- A walking toy needs a crank at each end of its crankshaft, to move a front leg and a link to the hind leg with a 3 mm throw.
- Datum: the gearbox's outer wall; plus is outward.
- Shaft: 2.5 mm steel, ending at +1.3 mm, with a flat 0.75 mm from its axis. The flats at both ends face the same way, and the two cranks must stand 180° apart.
- Around the shaft the wall has a recess of 6.4 mm diameter with its floor at -3.0 mm.
- Link: 1 mm steel from +2.5 to +3.5 mm, with a 4.6 mm hole.
- Leg: 3 mm thick ABS eye from +3.7 to +6.7 mm, with a 4.6 mm hole. Both must turn freely and stay on.
- Load: up to 30 mN m, which is 10 N at the throw, at 107 rpm.
- 300,000 a year.

Making the two cranks alike means one mould and no wrong pairing. The D-shaped hole has its flat parallel to the throw. Turned round for the other end, the same piece puts its pin on the opposite side.

Acetal runs well against both steel and ABS. The hole is 2.44 mm for a press fit and 4.1 mm deep. It is blind, so the crank bottoms on the shaft's end, and that sets the 0.3 mm gap to the wall. The lead-ins of the hole and of the shaft's end take 0.3 mm each, which leaves 3.5 mm of flat at full width. At 30 mN m half the flat pushes: 30/(½ x 1.0 x 3.5 x 0.67) = 26 MPa. Acetal yields at about 65 MPa, so it holds.

A 6 mm hub uses the wall's recess to gain grip length. The disc is 12 mm across and 2 mm thick. The 4.4 mm pin stands 4.6 mm out of it, enough for link, eye and three gaps of 0.2 mm. A 1.7 mm pilot hole takes a washer-head screw, which clamps on the pin's end and not on the leg.

The model, in CadQuery:

```python
"""Crank. The D hole is square to the pin, so two like cranks can only go on 180 degrees apart; each bottoms on the shaft's end.
z = 0 is the disc's inner face, 0.3 mm outside the gearbox's wall, and z points outward.
CRANK_X, LEG_X, PIVOT_X and BEARING_END count from the crankshaft's middle, where the wall is at 20."""

import math

import cadquery as cq

LEAD_IN = 0.3
RUN = 0.2
PLASTIC_PRESS = 0.06
PILOT = 1.7
THROW = 3
CRANKSHAFT = 42.6
JOURNAL_D = 2.5
FLAT = 0.75
BEARING_END = 17
CRANK_X, CRANK_D, CRANK_WEB, CRANK_HUB, CRANK_PIN = 20.3, 12, 2, 6, 4.4
LEG_X = 23.7
LEG_EYE = 3
PIVOT_X = LEG_X + LEG_EYE + RUN


def funnel(at, d, mouth, way, depth=0.5):
    """The lead-in of a hole that goes that way along z from its mouth."""
    return cq.Solid.makeCone(d / 2 + depth, d / 2, depth, cq.Vector(*at, mouth), cq.Vector(0, 0, way))


def d_outline(z, tight=0):
    """The crankshaft's end: round, with a flat toward +y."""
    r, flat = (JOURNAL_D - tight) / 2, FLAT - tight / 2
    x = math.sqrt(r**2 - flat**2)
    return cq.Workplane("XY", origin=(0, 0, z)).moveTo(-x, flat).threePointArc((0, -r), (x, flat)).close()


top, hub = PIVOT_X - CRANK_X, BEARING_END + RUN - CRANK_X

crank = (
    cq.Workplane("XY")
    .circle(CRANK_D / 2)
    .extrude(CRANK_WEB)
    .union(cq.Workplane("XY").circle(CRANK_HUB / 2).extrude(hub))
    .union(cq.Workplane("XY").center(-THROW, 0).circle(CRANK_PIN / 2).extrude(top))
    .faces("<Z or >Z")
    .edges()
    .chamfer(LEAD_IN)
)

result = (
    crank.cut(d_outline(hub, PLASTIC_PRESS).extrude(CRANKSHAFT / 2 - CRANK_X - hub))
    .cut(cq.Workplane(obj=funnel((0, 0), JOURNAL_D - PLASTIC_PRESS, hub, 1, LEAD_IN)))
    .cut(cq.Workplane("XY", origin=(-THROW, 0, top)).circle(PILOT / 2).extrude(-5.1))
)
```
